Body of a benchtop robot, 400 a year: carries a screw-driven table and two columns, houses the controls. Datum (x,y,z): middle, columns' front, underside.
- End covers 470×128, R20 corners, y−395.5/130: M4 (±197,z13/116)
- Rails 12 wide, z103: M3 x±31, y−346.5…53.5, pitch 25
- Screw blocks 38 wide: M5 x±13.5, 4mm dowels x±7, y−384.5/73.5; 48mm belt gap behind y91.5
- Sensor: M3 (38.5,−382/−363), lead (20.5,−372.5)
- Table: screws from below (±41,−346.5/−246.5); groove x44.7–50.8 below z139.5
- Supports underneath: M4 (±12,−232/2), M5 (±213.5,−218.5/−11.5)
- Columns, z97.5: M6 y21.5/108.5, 5mm dowels y10/120; M6 nut bar 6×12 at z30.5; right cable hole 30, y80, z67
- Feet M8 (±218,−377/111.5); tray M4 x±184.5, y−370…110, pitch 120
- Cover caps 120×15: M3 (±53,−388/122.5); earth M4 (211,42)
- Users' M5: x±113.5, y−382.5…117.5, pitch 100
- Table load 690 N

Nearly everything here runs the full length: trough, lips, nut slots, side flanges, bosses for the end screws. That suits an extrusion in 6063, sawn to 525.5 mm and then milled where accuracy counts.

The underside stays open between the flanges, so the controls go in from below. Deck and side walls are 6 mm. The trough's floor is 8 mm under the rails, and the heads of the screws that go down into the supports are sunk into it. I mill three lanes 1.5 mm deep into the floor. The outer two leave a shoulder that lines up each rail, and the middle one guides the screw's blocks.

The sides carry extra stock and are faced off, because the columns take their squareness from them. Where the M6 bolts enter, the wall doubles to 12 mm, two diameters of thread. A 14 mm wide rib under each row of users' holes gives their M5 threads 10 mm of depth.

The lips, 3.5 mm thick and 10 mm high, stand in the table's groove and keep drips out of the trough. They stop at the caps.

The model, in CadQuery:

```python
"""Base housing."""

import math
import cadquery as cq

PITCH = {2.5: 0.45, 3: 0.5, 4: 0.7, 5: 0.8, 6: 1, 8: 1.25}  # ISO metric coarse
CLEARANCE = {3: 3.4, 4: 4.5, 5: 5.5, 6: 6.6}
COUNTERBORE = {3: 6, 4: 7.5, 5: 9.5}
DRILL_POINT = 140
RIB_SINK = 4.5
LEAD_IN = 0.5
FRAME_DOWEL_DEPTH = 9
FRAME_DOWEL_TIGHT = 4.97
X_STROKE = 300
OVERTRAVEL = 3  # to the buffers at the screw's ends
TABLE_Y = -302.5
FOOT_X = 218
FOOT_YS = (-377, 111.5)
BASE_W, BASE_L, BASE_H, BASE_R, BASE_WALL = 470, 525.5, 128, 20, 6
BASE_REAR = 130
BASE_FRONT = BASE_REAR - BASE_L
TROUGH_W, TROUGH_WALL, TROUGH_DEPTH, SEAT_T = 92, 5, 25, 8
LIP_T, LIP_H = 3.5, 10
SEAT_Z = BASE_H - TROUGH_DEPTH
SHOULDER = 1.5  # rails and end blocks lie against it
SLOT_Z, SLOT_MOUTH, SLOT_LIP, SLOT_W, SLOT_DEPTH = 30.5, 6.4, 2, 13, 9
FLANGE_X, FLANGE_T = 178, 8
PORT_X, PORT_ZS, PORT_W = 197, (13, 116), 12  # screw bosses for the end covers
DECK_HOLE_X, DECK_HOLE_Y, DECK_HOLE_PITCH, DECK_HOLES = 113.5, -382.5, 100, 6
DECK_RIB_W, DECK_RIB_H = 14, 16
TRAY_SCREWS = [(x, -370 + 120 * k) for x in (-184.5, 184.5) for k in range(5)]
RIB_YS = (-232, 2)
RIB_T = 12
RIB_END = 221
RIB_SCREW_U = 12
POST = 15
POST_X = RIB_END - POST / 2
COLUMN_D = 130
BOLT_YS = (21.5, 65, 108.5)
UPPER_BOLT_Z = 97.5
BASE_DOWELS = [(y, UPPER_BOLT_Z) for y in (10, COLUMN_D - 10)]
CABLE_HOLE, CABLE_HOLE_Y, CABLE_HOLE_ZS = 30, 80, (67, 429, 499)  # only the first is in the base; the right column has all three
X_CAP_W = 120
X_CAP_T = 15
X_CAP_SCREW_X = 53
RAILS = {12: dict(w=12, h=8, waist=10, pitch=25, top=13, gap=3, wide=27, long=34.7, steel=21.7, holes=(20, 15), deep=3.5),
         15: dict(w=15, h=10, waist=12.6, pitch=40, top=16, gap=4, wide=32, long=42.1, steel=26.7, holes=(25, 20), deep=4)}
X_RAIL_U = 31
X_RAIL_L = 420
NUT = dict(d=28, long=42, flange=48, flats=30, thick=10, holes=(33, 19), sink=4.2)
FIXED_B = 8
BEARING_SET = 0.5
BLOCK_W = 38
BLOCK_NOSE = 10
BLOCK_PLAY = 0.4
BLOCK_SCREW_U = 13.5
BLOCK_DOWEL_U = 7
BLOCK_SCREW_V = -4
TAIL_SCREW_V = -5
BLOCK_DOWEL_HOLE = 4.02  # a slip fit in the base, as both dowels of an end block are round
BUFFER_L = 14
WINDOW_W = 48
PLATE_V = 2 * FIXED_B + BEARING_SET
X_SLIDER_L = 112
X_SLIDER_BEHIND = 6
X_BOSS_END = 47
TABLE_SCREWS = (82, 100)
X_SLIDER_V = TABLE_Y + X_SLIDER_BEHIND
X_RAIL_V = X_SLIDER_V + X_STROKE / 2
X_SHOULDER_V = X_SLIDER_V + X_STROKE + X_BOSS_END + OVERTRAVEL + BUFFER_L + BLOCK_NOSE
X_TAIL_V = X_SLIDER_V - X_SLIDER_L / 2 - NUT["thick"] - OVERTRAVEL - BUFFER_L
SENSOR_AHEAD = 20
SENSOR_HOLES = 19
X_SENSOR_U = 38.5
Z_SENSOR_U = -36
LEAD_HOLE = 6.6
LEAD_HOLE_OFF = 17
X_LEAD_HOLE_OFF = 18
Z_LEAD_HOLE_LOWER = 6
BASE_EARTH_AT = (211, 42)


def grid(across, along):
    return [(a * across / 2, b * along / 2) for a in (-1, 1) for b in (-1, 1)]


def mirrored(half):
    return half + [(-c[0], *c[1:]) for c in half[::-1] if c[0]]


def profile(workplane, corners):
    """A closed outline through corners (x, y) or (x, y, radius)."""
    pen = workplane
    befores, afters = corners[-1:] + corners[:-1], corners[1:] + corners[:1]
    for k, (before, corner, after) in enumerate(zip(befores, corners, afters)):
        at = cq.Vector(*corner[:2])
        radius = corner[2] if len(corner) == 3 else 0
        back = (cq.Vector(*before[:2]) - at).normalized()
        ahead = (cq.Vector(*after[:2]) - at).normalized()
        half = back.getAngle(ahead) / 2
        start = at + back * (radius / math.tan(half))
        pen = pen.lineTo(start.x, start.y) if k else pen.moveTo(start.x, start.y)
        if radius:
            middle = at + (back + ahead).normalized() * (radius / math.sin(half) - radius)
            end = at + ahead * (radius / math.tan(half))
            pen = pen.threePointArc((middle.x, middle.y), (end.x, end.y))
    return pen.close()


def drilled(d, depth, core, further, lead_in=0):
    mouth = [(d / 2 + lead_in, 0), (d / 2, -lead_in)] if lead_in else [(d / 2, 0)]
    end = -depth - further
    tip = core / 2 / math.tan(math.radians(DRILL_POINT / 2))
    return (
        cq.Workplane("XZ")
        .polyline([(0, 0), *mouth, (d / 2, -depth), (core / 2, -depth), (core / 2, end), (0, end - tip)])
        .close()
        .revolve(360, (0, 0), (0, 1))
        .val()
    )


def tapped(d, depth, lead_in=0):
    """Blind threads, drilled two pitches deeper."""
    return drilled(d, depth, d - PITCH[d], 2 * PITCH[d], lead_in)


def reamed(d, depth):
    """Blind reamed holes, drilled 1 deeper."""
    return drilled(d, depth, round(d) - 0.2, 1, LEAD_IN)


def block(xs, ys, zs):
    size = [abs(b - a) for a, b in (xs, ys, zs)]
    return cq.Workplane("XY").box(*size, centered=False).translate((min(xs), min(ys), min(zs)))


def about(size, middle=0):
    return middle - size / 2, middle + size / 2


def rail_holes(size, length):
    pitch = RAILS[size]["pitch"]
    count = int((length - 10) // pitch) + 1
    return [(k - (count - 1) / 2) * pitch for k in range(count)]


def rail_screws(size, length, u, v):
    return [(side * u, v + at) for side in (-1, 1) for at in rail_holes(size, length)]


def end_block_holes(u, shoulder, tail):
    return [(side * u, v) for v in (shoulder + BLOCK_SCREW_V, tail + TAIL_SCREW_V) for side in (-1, 1)]


def sensor_screws(u, v):
    return [(u, at) for at in about(SENSOR_HOLES, v)]


def lead_hole(u, v):
    """Inboard of its sensor, far enough to leave a wall at the rail's shoulder; the other offsets are for the robot's other axes."""
    return u - math.copysign(X_LEAD_HOLE_OFF if u == X_SENSOR_U else LEAD_HOLE_OFF, u), v - Z_LEAD_HOLE_LOWER * (u == Z_SENSOR_U)


X_SENSOR_V = X_SLIDER_V - X_SLIDER_L / 2 - SENSOR_AHEAD
X_CAP_SCREWS = [(x, y) for x in (-X_CAP_SCREW_X, X_CAP_SCREW_X) for y in (BASE_FRONT + X_CAP_T / 2, BASE_REAR - X_CAP_T / 2)]
END_SCREWS = [(x, z) for x in (-PORT_X, PORT_X) for z in PORT_ZS]
RIB_SCREWS = [(u, y) for y in RIB_YS for u in (-RIB_SCREW_U, RIB_SCREW_U)]
POSTS = [(x, y - way * (RIB_T + POST) / 2) for y, way in zip(RIB_YS, (-1, 1)) for x in (-POST_X, POST_X)]


def base_section():
    side, inside, under, trough = BASE_W / 2, BASE_W / 2 - BASE_WALL, BASE_H - BASE_WALL, TROUGH_W / 2
    mouth, room, lip, floor = about(SLOT_MOUTH, SLOT_Z), about(SLOT_W, SLOT_Z), side - SLOT_LIP, side - SLOT_DEPTH
    boss, rib, pad = about(PORT_W, PORT_X), about(DECK_RIB_W, DECK_HOLE_X), about(15, UPPER_BOLT_Z)
    low_boss, high_boss = PORT_ZS[0] + PORT_W / 2, PORT_ZS[1] - PORT_W / 2
    return profile(cq.Workplane("XZ", origin=(0, BASE_REAR, 0)), mirrored([
        (trough, SEAT_Z + SHOULDER, 0.5), (trough, BASE_H + LIP_H, 1.5), (trough + LIP_T, BASE_H + LIP_H, 1.5), (trough + LIP_T, BASE_H),
        (side, BASE_H, BASE_R), (side, mouth[1], 0.5), (lip, mouth[1]), (lip, room[1]), (floor, room[1]),
        (floor, room[0]), (lip, room[0]), (lip, mouth[0]), (side, mouth[0], 0.5), (side, 0, 1), (FLANGE_X, 0, 1), (FLANGE_X, FLANGE_T, 1),
        (boss[0], FLANGE_T, 2), (boss[0], low_boss, 5), (boss[1], low_boss, 5), (boss[1], FLANGE_T, 2), (inside, FLANGE_T, 2),
        (inside, room[0] - 4, 2), (floor - 4, room[0] - 4, 2), (floor - 4, room[1] + 4, 2), (inside, room[1] + 4, 2),
        (inside, pad[0], 2), (inside - BASE_WALL, pad[0], 2), (inside - BASE_WALL, pad[1], 2), (inside, pad[1], 2), (inside, under, BASE_R - BASE_WALL),
        (boss[1], under, 2), (boss[1], high_boss, 5), (boss[0], high_boss, 5), (boss[0], under, 2),
        (rib[1], under, 2), (rib[1], BASE_H - DECK_RIB_H, 2), (rib[0], BASE_H - DECK_RIB_H, 2), (rib[0], under, 2),
        (trough + TROUGH_WALL, under), (trough + TROUGH_WALL, SEAT_Z - SEAT_T, 6)]))


def seat_lanes(size, u, out):
    """The milled lanes of an axis: one for its end blocks, and one for each rail from its shoulder outward."""
    inner = u - RAILS[size]["w"] / 2
    return about(BLOCK_W + BLOCK_PLAY), (inner, out), (-out, -inner)


def belt_window(shoulder):
    return profile(cq.Workplane("XY", origin=(0, -2.5, SEAT_Z + SHOULDER)), [
        (-WINDOW_W / 2, shoulder + PLATE_V, 6), (WINDOW_W / 2, shoulder + PLATE_V, 6),
        (WINDOW_W / 2, shoulder + 70), (-WINDOW_W / 2, shoulder + 70)])


def make_base_housing():
    floor = SEAT_T + SHOULDER
    base = base_section().extrude(BASE_L)
    for lane in seat_lanes(12, X_RAIL_U, TROUGH_W / 2 - 0.5):
        base = base.cut(block(lane, (BASE_FRONT, BASE_REAR), (SEAT_Z, SEAT_Z + SHOULDER)))
    for ends in ((BASE_FRONT, BASE_FRONT + X_CAP_T), (BASE_REAR - X_CAP_T, BASE_REAR)):  # the lips stop at the caps
        base = base.cut(block(about(X_CAP_W), ends, (BASE_H, BASE_H + LIP_H)))
    base = base.cut(belt_window(X_SHOULDER_V).extrude(-floor))

    base = (
        base.copyWorkplane(cq.Workplane("XY", origin=(0, 0, SEAT_Z + SHOULDER)))
        .pushPoints(rail_screws(12, X_RAIL_L, X_RAIL_U, X_RAIL_V) + sensor_screws(X_SENSOR_U, X_SENSOR_V))
        .hole(3, floor)
        .pushPoints(end_block_holes(BLOCK_SCREW_U, X_SHOULDER_V, X_TAIL_V))
        .hole(CLEARANCE[5], floor)
        .pushPoints([(u, X_SLIDER_V + v) for u, v in grid(*TABLE_SCREWS)])  # the table's screws pass here
        .hole(COUNTERBORE[4], floor)
        .pushPoints([lead_hole(X_SENSOR_U, X_SENSOR_V)])
        .hole(LEAD_HOLE, floor)
    )
    base = (
        base.copyWorkplane(cq.Workplane("XY", origin=(0, 0, SEAT_Z)))
        .pushPoints(end_block_holes(BLOCK_DOWEL_U, X_SHOULDER_V, X_TAIL_V))
        .cskHole(BLOCK_DOWEL_HOLE, BLOCK_DOWEL_HOLE + 2 * LEAD_IN, 90, SEAT_T)
        .pushPoints(RIB_SCREWS)
        .cboreHole(CLEARANCE[4], COUNTERBORE[4], RIB_SINK, SEAT_T)
    )

    deck_thread = tapped(5, 10, 1)
    base = (
        base.copyWorkplane(cq.Workplane("XY", origin=(0, 0, BASE_H)))
        .pushPoints([(x, DECK_HOLE_Y + k * DECK_HOLE_PITCH) for x in (-DECK_HOLE_X, DECK_HOLE_X) for k in range(DECK_HOLES)])
        .cutEach(lambda at: deck_thread.moved(at), True)
        .pushPoints(X_CAP_SCREWS)
        .hole(3, BASE_WALL)
    )
    base = (
        base.copyWorkplane(cq.Workplane("XY", origin=(0, 0, FLANGE_T)))
        .pushPoints(TRAY_SCREWS)
        .hole(4, FLANGE_T)
        .pushPoints([(x, y) for x in (-FOOT_X, FOOT_X) for y in FOOT_YS])
        .hole(8, FLANGE_T)
        .pushPoints([BASE_EARTH_AT])
        .hole(CLEARANCE[4], FLANGE_T)
        .pushPoints(POSTS)
        .hole(CLEARANCE[5], FLANGE_T)
    )

    dowel_hole = reamed(FRAME_DOWEL_TIGHT, FRAME_DOWEL_DEPTH)
    for way in (-1, 1):
        flank = cq.Plane(origin=(way * BASE_W / 2, 0, 0), xDir=(0, way, 0), normal=(way, 0, 0))
        base = (
            base.copyWorkplane(cq.Workplane(flank))
            .pushPoints([(way * y, UPPER_BOLT_Z) for y in BOLT_YS[::2]])
            .hole(6, 2 * BASE_WALL)
            .pushPoints([(way * y, z) for y, z in BASE_DOWELS])
            .cutEach(lambda at: dowel_hole.moved(at), True)
        )
    base = (
        base.copyWorkplane(cq.Workplane("YZ", origin=(BASE_W / 2, 0, 0)))
        .pushPoints([(CABLE_HOLE_Y, CABLE_HOLE_ZS[0])])
        .hole(CABLE_HOLE, BASE_WALL)
    )

    end_thread = tapped(4, 12)
    for way, y in ((-1, BASE_FRONT), (1, BASE_REAR)):
        end = cq.Plane(origin=(0, y, 0), xDir=(-way, 0, 0), normal=(0, way, 0))
        base = (
            base.copyWorkplane(cq.Workplane(end))
            .pushPoints(END_SCREWS)
            .cutEach(lambda at: end_thread.moved(at), True)
        )
    return base


result = make_base_housing()
```
